The tail cone needs a frame under the front of the fin. Its front face is at x 2,030 from the spinner's tip; y is from the centreline, z from the ground.

It stands on a 6 mm deck whose top is at z 615 and which has two slots, 30 mm long, at y ±66. Around it the shell's inside is about 107 mm to each side, with the ridge at z 737. Two roof longerons, 6 thick and 16 deep, run through under the roof with their inner faces at y ±14.

A wooden block that holds the fin is glued to the aft face between the longerons. In a full rudder kick it brings 415 N sideways at the roof. Two 3 mm leads pass at z 680, y 20 and 26. The space is dry and closed. Build rate: 30 a year.

The frame has to hold the roof square over the deck and still let leads through, so it is a ring of 6 mm birch plywood, cut by laser.

Its window is 181 mm wide and 80 mm high with 14 mm corners. That leaves side posts of nearly 17 mm. If the shell gave no help, each post would take half of 415 N over half of the 80 mm height: 8.3 N·m on 280 mm³, or 30 MPa. Birch plywood stands about 40, and the bonded shell takes most of the shear in practice.

Two tabs, 30 mm wide, drop into the deck's slots and set the frame's place without a jig. Two notches, 6.2 mm wide and open at the top, let the longerons be laid in from above. About 11 mm of wood remains between their floors and the window.

The part in CadQuery (millimetres):

```python
"""Fin frame, drawn flat: x here is the brief's y, y is its height z above the ground, and z runs aft from the front face at the brief's x 2,030."""

import math
import cadquery as cq

PLY = 6
BOND = 0.1
SLOT_PLAY = 0.2
NOSE_X = 352
TAIL_X = 2490
HULL_WALL, CROWN = 1.5, 3
SPINE_X, SPINE_Z, SPINE_END_Z = 1900, 764, 654  # the spine runs straight from here to the tail
HULL_WIDTH = [(NOSE_X, 150), (459, 154), (620, 163), (780, 168), (1500, 168), (1750, 149), (2000, 114), (2250, 77), (TAIL_X, 43)]
HULL_TOP = [(NOSE_X, 733), (459, 757), (620, 783), (780, 800), (1000, 815), (1250, 820), (1500, 807), (1700, 790), (1860, 771), (SPINE_X, SPINE_Z),
            (2195, 709), (TAIL_X, SPINE_END_Z)]
HULL_SHOULDER = [(NOSE_X, 30), (620, 44), (900, 50), (1500, 54), (1900, 50), (2250, 32), (TAIL_X, 16)]
DECK_Z = 609
DECK_TOP = DECK_Z + PLY
FRAME_X = 2030
FRAME_RAIL, TAB = 24, 30
TAIL_LONGERON_Y, TAIL_LONGERON_DEPTH = 14, 16


def sin(degrees):
    return math.sin(math.radians(degrees))


def cos(degrees):
    return math.cos(math.radians(degrees))


def tan(degrees):
    return math.tan(math.radians(degrees))


def fair(rows, x):
    """The value at x on a smooth curve that passes through the rows and never overshoots them."""
    xs, vs = zip(*rows)
    rates = [(d - c) / (b - a) for a, b, c, d in zip(xs, xs[1:], vs, vs[1:])]
    inner = [2 * p * q / (p + q) if p * q > 0 else 0 for p, q in zip(rates, rates[1:])]
    slopes = [(3 * rates[0] - inner[0]) / 2, *inner, (3 * rates[-1] - inner[-1]) / 2]
    k = sum(a <= x for a in xs) - 1
    h = xs[k + 1] - xs[k]
    t = (x - xs[k]) / h
    return (1 + 2 * t) * (1 - t) ** 2 * vs[k] + t * (1 - t) ** 2 * h * slopes[k] + t * t * (3 - 2 * t) * vs[k + 1] + t * t * (t - 1) * h * slopes[k + 1]


def rise(rows, x):
    return fair(rows, x + 0.5) - fair(rows, x - 0.5)


def hull_half(x, inset=0):
    return fair(HULL_WIDTH, x) - inset * math.hypot(1, rise(HULL_WIDTH, x))


def hull_seam(x, inset=0):
    return fair(HULL_TOP, x) - inset * math.hypot(1, rise(HULL_TOP, x))


def hull_corner(half, seam, radius):
    """Half a section's top: the corner's start, middle and end, as (y, z)."""
    y, z = half - radius, seam - ((half - radius) * tan(CROWN) + radius / cos(CROWN))
    return [(y + radius * sin(a), z + radius * cos(a)) for a in (CROWN, 45, 90)]


def hull_roof(x, y, inset=0):
    half, seam, radius = hull_half(x, inset), hull_seam(x, inset), fair(HULL_SHOULDER, x) - inset
    start, _, (_, z) = hull_corner(half, seam, radius)
    return seam - abs(y) * tan(CROWN) if abs(y) <= start[0] else z + math.sqrt(radius ** 2 - (abs(y) - half + radius) ** 2)


def hull_section(x, thickness, bottom, inset=HULL_WALL + BOND):
    """The room inside the fuselage for a flat frame from x aft; bottom cuts it off level."""
    ends = (x, x + thickness)
    half = min(hull_half(at, inset) for at in ends)
    seam = min(hull_seam(at, inset) for at in ends)
    radius = max(fair(HULL_SHOULDER, at) for at in ends) - inset
    start, middle, end = hull_corner(half, seam, radius)
    return (
        cq.Workplane("XY")
        .moveTo(0, seam)
        .lineTo(*start)
        .threePointArc(middle, end)
        .lineTo(half, bottom)
        .lineTo(0, bottom)
        .mirrorY()
    )


x = FRAME_X
half = hull_half(x + PLY, HULL_WALL) - FRAME_RAIL * 0.7
sill = DECK_TOP + 14
roof = min(hull_roof(x, 0), hull_roof(x + PLY, 0)) - (TAIL_LONGERON_DEPTH + 14)

tab_y = round(hull_half(x) * 0.6)
tabs = (
    cq.Workplane("XY")
    .pushPoints([(-tab_y, DECK_Z + PLY / 2), (tab_y, DECK_Z + PLY / 2)])
    .rect(TAB, PLY)
    .extrude(PLY)
)

window = (
    cq.Workplane("XY", origin=(0, (sill + roof) / 2, 0))
    .rect(2 * half, roof - sill)
    .extrude(PLY)
    .edges("|Z")
    .fillet(14)
)

longeron_y = TAIL_LONGERON_Y + PLY / 2
seat = min(hull_roof(at, TAIL_LONGERON_Y + PLY, HULL_WALL + BOND) for at in (x, x + PLY)) - TAIL_LONGERON_DEPTH
longeron_notches = (
    cq.Workplane("XY")
    .pushPoints([(-longeron_y, seat + 30), (longeron_y, seat + 30)])
    .rect(PLY + SLOT_PLAY, 60)
    .extrude(PLY)
)

result = (
    hull_section(x, PLY, bottom=DECK_TOP)
    .extrude(PLY)
    .union(tabs)
    .cut(window)
    .cut(longeron_notches)
)
```
